- Covers the back of a camera gimbal's pitch motor and turns the camera's leads out toward the tail.
- Datum: pitch axis on the outer face of the gimbal's link; z outward, x toward the tail, mm.
- Link: a 26 mm disc, 5 thick, with four 2.4 holes at 45° on an 18 mm circle. Behind them the motor has M2 threads, usable to 3.5 deep. The same screws hold motor, link and cap together.
- A cable bush in the link's middle has a flange 10 across and 0.8 high.
- Leads: 2.0 and 1.2 thick, coming out along the axis. Two plugs, the larger 9 x 3.6 x 2.8 over all, have to be threaded through first.
- A lead bush, 5.9 outside, lines the way out at z 4.
- Exposed to knocks and weather; 100 a year.

Because the motor's screws clamp through this cap, I make it in aluminium, which does not creep and let them loosen as nylon could. It is round, so it is turned from bar. The screw holes are then milled, the port is drilled and the cap is anodised red.

The outside is 26 mm, flush with the link's disc, and 11 mm long. A 12 mm room, 9 mm deep, takes the bush's flange and gives the leads space to turn; the end wall is 2 mm. The 6 mm port leaves sideways between two screws.

Screw heads sit in seats 3 mm deep. That leaves 8 mm of cap and 5 mm of link, so M2 x 16 screws enter the motor by 3 mm, inside the 3.5 allowed. Three grooves run round the rim, each 1 mm wide and 0.6 mm deep, and the face has four shallow holes and a centre spot.

CAD program (CadQuery, mm):

```python
"""Pitch cap."""

import math
import cadquery as cq

GM_D = 26
GM_PCD = 18
CAP_L, CAP_ROOM, CAP_SEAT, CAP_PORT = 11, (12, 9), 3, (6, 4)  # room, screw seats and cable port
CAP_GROOVES, CAP_GROOVE, CAP_DIMPLE, CAP_SPOT, CAP_EDGE = (1.6, 3.6, 5.6), (1, 0.6), (2.5, 1.5), 0.6, 0.6
SEAT_BORE = 4.2  # counterbore for an M2 head
CLEAR = {3: 3.4, 2.5: 2.9, 2: 2.4}  # clearance holes
GM_HOLES = [(x * GM_PCD / 2 / math.sqrt(2), y * GM_PCD / 2 / math.sqrt(2)) for x in (-1, 1) for y in (-1, 1)]

grooves = (
    cq.Workplane("XZ")
    .pushPoints([(GM_D / 2, CAP_L - z) for z in CAP_GROOVES])
    .rect(2 * CAP_GROOVE[1], CAP_GROOVE[0])
    .revolve(360, (0, 0, 0), (0, 1, 0))
)
room = cq.Workplane("XY").circle(CAP_ROOM[0] / 2).extrude(CAP_ROOM[1])  # room for the leads' bend
port = cq.Workplane("YZ", origin=(0, 0, CAP_PORT[1])).circle(CAP_PORT[0] / 2).extrude(GM_D)

cap = (
    cq.Workplane("XY")
    .circle(GM_D / 2)
    .extrude(CAP_L)
    .faces(">Z")
    .edges()
    .chamfer(CAP_EDGE)
    .cut(grooves)
    .cut(room)
    .faces(">Z")
    .workplane(origin=(0, 0, CAP_L))
    .pushPoints(GM_HOLES)
    .cboreHole(CLEAR[2], SEAT_BORE, CAP_SEAT, CAP_L)
    .polarArray(GM_PCD / 2, 0, 360, 4)
    .hole(CAP_DIMPLE[0], CAP_DIMPLE[1])
    .pushPoints([(0, 0)])
    .hole(CAP_DIMPLE[0], CAP_SPOT)
    .cut(port)
)

result = cap
```
